A cargo hook must swing fore and aft and from side to side under a drone, so that the pin that weighs the load is never prised. You design the link between clevis and hook.

Datum is the weighing pin: 9.96 mm in diameter, lying across the aircraft. The clevis's ears stand 16 mm apart and reach 13 mm below the pin; its flat underside lies 20 mm above and runs out 31 mm each way. The hook hangs on an 8 mm pin, 23 mm below and square to the first, which must be held in the link. This pin is a sliding fit (f8), with a head and a circlip 30.2 mm apart. The hook's eye is 15.6 mm thick and rises 10.5 mm above this pin; its flat top lies 10 mm below it. Allow 30 degrees each way at the upper pin and 45 at the lower, and end each swing on flat faces, not on edges.

The worst pull is 3.0 kN. Rain and mud; 200 a year.

Two crossed pins only 23 mm apart leave little metal, so I mill the link from 7075-T6.

The upper part is an eye 15.6 mm thick, with 0.2 mm of play to each ear and a 10.1 mm hole. It keeps this thickness down to 16 mm below the pin, past the ears, and then widens to 26 mm. Below, two prongs 7 mm thick straddle the hook's eye with a gap of 16 mm; the 8 mm pin slides into their reamed holes, and its head and circlip hold it across the prongs' 30 mm. Where the prongs meet the thin part, each has 7 x 15.6 = 109 mm2, so 3.0 kN straight down gives 14 MPa of tension. Pulled 45 degrees to the side, the hook's pin takes 2.12 kN across, 14 mm below the prongs' roots: 29.7 N m on 2 x 7 x 15.6² / 6 = 568 mm3 gives 52 MPa of bending, and with 10 MPa of tension 62 MPa. 7075-T6 yields at about 500 MPa, so pins and stops set the sizes here, not strength.

The stops are part of the outline. Wings reach 31 mm to either side and slope by 30 degrees, so each lies flat on the clevis at the end of its swing. The prongs' ends are cut at 45 degrees, to lie flat on the hook's top.

One need is missed, and I find no link that meets it within this brief: the same sideways pull acts 23 mm below the weighing pin, and so prises it with 2.12 x 23 = 49 N m. A looser hole would only hand this to the clevis's ears, and the pin, clamped to one of them, would be bent along with it. Both axes at one height would take the 23 mm lever away: a block on the weighing pin with a stub pin at each end, and a fork on the hook in place of its eye. But the brief sets both the 23 mm and the hook's eye, so the choice is the lead engineer's: free them for that change, which I advise, or keep them and accept a pin that is prised, once its maker confirms that it bears 49 N m and still weighs true. The link below keeps to the 23 mm, and I release none for milling until this is settled.

The part in CadQuery (millimetres):

```python
"""Cross link. Heights are the aircraft's: the weighing pin's axis lies along x at z = 440, the hook's pin along y at z = 417."""

import math
import cadquery as cq


def sin(degrees):
    return math.sin(math.radians(degrees))


def cos(degrees):
    return math.cos(math.radians(degrees))


BOTH = (-1, 1)
HOIST_Z = 468
CLEVIS_T = 8
CLEVIS_EAR_X = (8, 15)
SWING_Z = 440
LOAD_PIN_D = 10
SWING_RANGE = 30
ROLL_Z = 417
ROLL_PIN_D = 8
ROLL_RANGE = 45
LINK_WING_Y = 31
LINK_TOP_Z = 454
LINK_NECK_Z = 424
LINK_GAP_Z = 431
HOOK_T = 26
HOOK_W = 52
HOOK_EYE_T = 15.6
HOOK_TOP_Z = 407


def mirrored(half):
    """The whole of an outline that is symmetric about its y axis."""
    return [*half, *[(-x, y) for x, y in reversed(half) if x]]


def shoulder(y, reach, angle):
    """Height of a face that lies flat on a stop, reach away, once it has swung through this angle."""
    return (reach - y * sin(angle)) / cos(angle)


SWING_STOP, ROLL_STOP = HOIST_Z - CLEVIS_T - SWING_Z, ROLL_Z - HOOK_TOP_Z
LINK_PRONG_Y, LINK_WING_Z = CLEVIS_EAR_X, SWING_Z + shoulder(LINK_WING_Y, SWING_STOP, SWING_RANGE)
# Half of the outline: (y, z, corner radius)
LINK_OUTLINE = [
    ((SWING_STOP - (LINK_TOP_Z - SWING_Z) * cos(SWING_RANGE)) / sin(SWING_RANGE), LINK_TOP_Z, 0),
    (LINK_WING_Y, LINK_WING_Z, 1),
    (LINK_WING_Y - 3, LINK_WING_Z - 7, 3),
    (LINK_PRONG_Y[1], LINK_GAP_Z, 6),
    (LINK_PRONG_Y[1], HOOK_TOP_Z, 0),
    (LINK_PRONG_Y[0], HOOK_TOP_Z, 0),
    (LINK_PRONG_Y[0], LINK_GAP_Z, 3.2),
]
LINK_NOSE = mirrored([
    (HOOK_T, HOIST_Z),
    (HOOK_T, ROLL_Z - shoulder(HOOK_T, ROLL_STOP, ROLL_RANGE)),
    (0, ROLL_Z - shoulder(0, ROLL_STOP, ROLL_RANGE)),
])

link = (
    cq.Workplane("YZ")
    .polyline(mirrored([(y, z) for y, z, r in LINK_OUTLINE]))
    .close()
    .extrude(HOOK_T / 2, both=True)
)
for y, z, r in LINK_OUTLINE:
    if r:
        for a in BOTH:
            link = link.edges(cq.selectors.NearestToPointSelector((0, a * y, z))).fillet(r)

nose = (
    cq.Workplane("XZ")
    .polyline(LINK_NOSE)
    .close()
    .extrude(HOOK_W, both=True)
    .edges("<Z")
    .fillet(ROLL_STOP + 0.5)
)
link = link.intersect(nose)

# Neck that fits the weighing pin's eye
for a in BOTH:
    link = link.cut(
        cq.Workplane("XY")
        .box(HOOK_T, 2 * HOOK_W, HOIST_Z - LINK_NECK_Z)
        .translate((a * (HOOK_EYE_T + HOOK_T) / 2, 0, (HOIST_Z + LINK_NECK_Z) / 2))
    )

# Reamed holes for the weighing pin and the hook's pin
swing_pin = cq.Workplane("YZ", origin=(0, 0, SWING_Z)).circle((LOAD_PIN_D + 0.1) / 2).extrude(HOOK_T, both=True)
roll_pin = cq.Workplane("XZ", origin=(0, 0, ROLL_Z)).circle(ROLL_PIN_D / 2).extrude(HOOK_W, both=True)

result = link.cut(swing_pin).cut(roll_pin)
```
